Inside a shielded jack, one spring must join the cable's sliding metal support to the metal housing, and press that support on the cable. Datum: the jack's axis at its front; x rearward, z toward the spring's cover.

- Cover, which carries the spring: flat seat at z 8.55, x 21.2 to 22.8, with two 1.2 mm posts at x 22, y ±1.8.
- Housing: land at z 8, x 16.4 to 17.4, y ±1.5. Press on it with 2 to 5 N.
- Cable support: underside at z 4.2, reached near x 33. It moves 2.25 mm toward the cover. Press on it with 1 to 5 N over that travel.
- The support's two legs, at x 26.5 to 27.3, leave 5.4 mm between them.
- Dry indoor air, -10 to 60 °C.
- 500,000 a year.

Two light forces and a 2.25 mm stroke call for thin strip. I use 301 stainless spring steel, 0.2 mm thick, progressively stamped; it needs no plating in dry air.

The middle is a seat 6.6 mm wide with two 1.3 mm holes for the posts. A finger runs forward to the housing's land and narrows to 2 mm.

A tongue runs rearward and rises to the support. It narrows to 4.8 mm between the legs, leaving 0.3 mm a side, and to 2 mm at the tip. The taper spreads the bending along it. A tongue 5.5 mm wide throughout and 11 mm long would gain 3 x 193,000 x 0.00367 x 2.25 / 11³ = 3.6 N over the stroke. The taper lowers that, but the fitted tongue touches the support only 10.2 mm from its seat, which raises it about as much. The gain stays near 3.6 N, which leaves room for a little over 1 N of preload within 5 N. Both forces need testing on samples.

The program draws the spring's free shape, before it is fitted. Made to the shape that it takes in the jack, with 0.01 to 0.02 mm of overlap, it would press on the housing with about 0.1 N, not 2 N, and on the support with about 0.03 N, not 1 N, at the start of its travel. So the free finger's tip reaches 0.3 mm beyond the housing's land, and the free tongue's tip 0.7 mm beyond the support's underside. The tongue's tip is drawn at x 32.7, since it moves about 0.3 mm rearward as it is pressed in. Taken as 2.7 mm wide and 4.7 mm long, the finger then gives 3 x 193,000 x 0.0018 x 0.3 / 4.7³ = 3 N. The tongue, at 3.6 / 2.25 = 1.6 N/mm, starts at 1.1 N and ends at 4.7 N.

At 4.7 N the tongue's root, 10.2 mm ahead of the contact, carries 4.7 x 10.2 / (6.6 x 0.2² / 6) = 1,090 MPa. Full-hard 301 may yield at 965 MPa, so the strip must be a harder temper, of at least 1,500 MPa tensile strength.

Inside bend radii are 0.8 mm, four thicknesses, to avoid cracks in hard strip.

CAD program (FreeCAD, mm):

```python
"""Earth spring, drawn free; in the jack, its finger and tongue are pressed toward the cover."""

import FreeCAD as App
import Part
from FreeCAD import Vector

NOSE_H = 16
AXIS_Z = 10
ROOF_X = 16.4
HEEL_Y = 1.5
SADDLE_Z = (3.55, 4.2)
FOOT_X = (26.5, 27.3)
FOOT_Y = (2.7, 4.5)
EARTH_T, EARTH_R, EARTH_W, EARTH_TIP_W, EARTH_Z = 0.2, 0.8, 6.6, 2, 8.55
FINGER_FREE, TONGUE_FREE = 0.3, 0.7  # how far the free tips reach beyond the faces that they press on
SEAT_X = (21.2, 22.8)
POST_X = 22
POST_Y = 1.8
POST_D = 1.2


def mirrored(half):
    """An outline from its upper half, whose heights count from a middle line."""
    return half + [(u, -v) for u, v in reversed(half)]


def strip(path, radius, thickness, width):
    """A strip, width to each side, that is bent round the corners of its middle line."""
    points = [Vector(x, -width, z) for x, z in path]
    ways = [(b - a).normalize() for a, b in zip(points, points[1:])]
    normals = [Vector(-w.z, 0, w.x) for w in ways]
    half = thickness / 2

    # the bends: centre, radius (negative where the strip turns right), normals before and after
    bends = []
    for corner, m, n in zip(points[1:], normals, normals[1:]):
        r = (radius + half) if m.cross(n).y < 0 else -(radius + half)
        bends.append((corner + (m + n) * (r / (1 + m.dot(n))), r, m, n))

    def side(shift):
        """One side's edges, with its first and last points."""
        first = points[0] + normals[0] * shift
        last = points[-1] + normals[-1] * shift
        edges, here = [], first
        for c, r, m, n in bends:
            a, middle, b = [c + v * (shift - r) for v in (m, (m + n).normalize(), n)]
            edges += [Part.LineSegment(here, a).toShape(), Part.Arc(a, middle, b).toShape()]
            here = b
        edges.append(Part.LineSegment(here, last).toShape())
        return edges, first, last

    upper, upper_first, upper_last = side(half)
    lower, lower_first, lower_last = side(-half)
    tip = Part.LineSegment(upper_last, lower_last).toShape()
    root = Part.LineSegment(lower_first, upper_first).toShape()
    profile = Part.Wire(upper + [tip] + lower[::-1] + [root])
    return Part.Face(profile).extrude(Vector(0, 2 * width, 0))


def earth_path():
    """The free spring's middle line; the tongue's tip moves rearward to x 33 as it is pressed in."""
    half = EARTH_T / 2
    return [(ROOF_X + 0.1, NOSE_H / 2 + half - FINGER_FREE), (SEAT_X[0] - 1, EARTH_Z - half), (24.5, EARTH_Z - half), (26.1, 6.6), (32.7, SADDLE_Z[1] + half - TONGUE_FREE)]


def earth_flank():
    """Half widths along x: the finger, the seat, and the tongue's taper."""
    narrow, wide = EARTH_TIP_W / 2, EARTH_W / 2
    return [(ROOF_X, narrow), (SEAT_X[0] - 0.4, HEEL_Y), (SEAT_X[0] - 0.4, wide), (SEAT_X[1] + 0.4, wide), (FOOT_X[0], FOOT_Y[0] - 0.3), (32.8, narrow)]


# the finger presses on the housing's land, the tongue on the cable support
outline = [Vector(x, y, 0) for x, y in mirrored(earth_flank())]
flank = Part.Face(Part.makePolygon(outline + outline[:1])).extrude(Vector(0, 0, AXIS_Z))
posts = [Part.makeCylinder(POST_D / 2 + 0.05, AXIS_Z, Vector(POST_X, y, 0)) for y in (POST_Y, -POST_Y)]
result = strip(earth_path(), EARTH_R, EARTH_T, EARTH_W).common(flank).cut(posts)
Part.show(result)
```
